The turning body of a phone stand is closed from below by this piece, which also holds the bearings that it turns on. Heights are above the desk, and radii are from the turning axis.

- Below: a fixed turntable, radius 20.2 mm, top at 11.3 mm, with a 17.5 mm hub rising from it. The turntable stands on a wider fixed base, top at 9.3 mm. Nothing may touch any of the three.
- Two 6802 bearings (15 x 24 x 5 mm) stacked from 13.2 to 23.2 mm; their outer rings turn with this piece.
- Above: a chassis whose 24 mm collar enters over the bearings. Its four screw bosses end at 18.2 mm on a 16.5 mm radius and take 2 x 8 mm tapping screws. The driver comes from below, through 4.8 mm holes in the turntable. Two more bosses, 5.8 mm across, for the motor's screws, reach down to 20.5 mm on a 17 mm radius, each 24 degrees round from one of the four; they must stay clear of the seat's wall and ribs.
- A trim ring, 58 mm across, sits on the rim at 23 mm; its sleeve, radius 26.85 mm, dips 2 mm inside.
- Load: 5 N and a tilting moment of 0.2 N m.
- 100,000 a year.

The bearing seat decides this piece. 0.2 N m over 5 mm between the bearings' centres puts 40 N on each, and any looseness shows as wobble at the phone. So the cup is moulded in ABS with stock in the seat, which is then bored to 23.94 mm for a 0.06 mm grip. A lip of 21.3 mm bore, 1.5 mm thick, carries the outer ring and clears the inner one. Ribs brace the seat's wall outward.

Outside, the cup curves from the turntable up to the 58 mm rim in a wall of about 2 mm. Its floor runs 0.4 mm above the turntable, and its lower edge reaches down round it with about the same gap, so the joint shows only as a line.

Four bosses meet those of the chassis at 18.2 mm. Counterbores from below take the screw heads and leave 2 mm of plastic under them, so 6 mm of each screw bites.

The model, in build123d:

```python
"""Cup."""

from math import radians, tan
from build123d import *

WALL = 2
DRAFT = 1
RIB_DRAFT = 0.6
RIB = 1.2
CLEAR_D = 2.4
HEAD_ROOM_D = 4.2
BEARINGS = 2
BEARING_D = 24
BEARING_W = 5
BEARING_Z = 13.2
BEARING_GRIP = 0.06  # the seat is bored after moulding
BEARING_TOP = BEARING_Z + BEARINGS * BEARING_W
SEAT_R = (BEARING_D - BEARING_GRIP) / 2
BODY_R = 29
CUP_TOP = 23
CUP_OUTSIDE = [(20.7, 10.2), (24.5, 12.3), (27.2, 15.9), (28.5, 19.5), (BODY_R, CUP_TOP)]
CUP_INSIDE = [(BODY_R - WALL - 0.1, 20.8), (25.5, 17), (23.3, 14.4), (21, 13.7)]
CUP_FLOOR, CUP_SCREWS, CUP_SCREW_R = 11.7, 4, 16.5
CUP_BOSS_TOP = 18.2
SEAT_TOP = BEARING_TOP + 1.8
SEAT_LIP_R = SEAT_R - 1.3
SEAT = [(SEAT_R + 0.5, SEAT_TOP), (SEAT_R + 0.1, SEAT_TOP - 0.4), (SEAT_R + 0.1, BEARING_TOP + 0.3), (SEAT_R, BEARING_TOP), (SEAT_R, BEARING_Z),
        (SEAT_LIP_R, BEARING_Z)]
UP = (Align.CENTER, Align.CENTER, Align.MIN)


def lean(height, draft=DRAFT):
    return height * tan(radians(draft))


def drafted(d, tip, root, mode=Mode.ADD, draft=RIB_DRAFT):
    """A round boss or cored hole along z: d across at its tip, wider toward its root."""
    radii = (d / 2, d / 2 + lean(abs(root - tip), draft))
    with Locations((0, 0, min(tip, root))):
        Cone(*(radii if root > tip else radii[::-1]), abs(root - tip), align=UP, mode=mode)


def round_bar(d, z0, z1, mode=Mode.ADD):
    """A plain pin or hole along z."""
    with Locations((0, 0, min(z0, z1))):
        Cylinder(d / 2, abs(z1 - z0), align=UP, mode=mode)


floor = CUP_FLOOR + WALL
with BuildPart() as cup:
    with BuildSketch(Plane.XZ):
        with BuildLine():
            Spline(*CUP_OUTSIDE)
            Polyline(CUP_OUTSIDE[-1], (BODY_R - WALL, CUP_TOP), CUP_INSIDE[0])
            Spline(*CUP_INSIDE)
            # Floor and bearing seat
            Polyline(CUP_INSIDE[-1], (SEAT_R + 1.9, floor), (SEAT_R + 1.75, SEAT_TOP), *SEAT, (SEAT_LIP_R - 0.1, CUP_FLOOR),
                     (CUP_OUTSIDE[0][0] - 0.1, CUP_FLOOR), CUP_OUTSIDE[0])
        make_face()
    revolve(axis=Axis.Z)
    # Ribs and screw bosses
    with BuildSketch(Plane.XY.offset(floor - 0.3)):
        with PolarLocations(19, CUP_SCREWS, 45):
            Rectangle(12.4, RIB)
    extrude(amount=2.8, taper=DRAFT)
    with BuildSketch(Plane.XY.offset(floor - 0.3)):
        with PolarLocations(SEAT_R + 3.7, CUP_SCREWS, 45):
            Rectangle(6, RIB + 0.2)
    extrude(amount=BEARING_TOP - floor - 1, taper=RIB_DRAFT)
    with PolarLocations(CUP_SCREW_R, CUP_SCREWS):
        drafted(HEAD_ROOM_D + 2 * RIB, CUP_BOSS_TOP, floor - 0.3, draft=DRAFT)
        drafted(HEAD_ROOM_D, CUP_BOSS_TOP - WALL, CUP_FLOOR, Mode.SUBTRACT, DRAFT)
        round_bar(CLEAR_D, CUP_FLOOR, CUP_BOSS_TOP, Mode.SUBTRACT)

result = cup.part
```
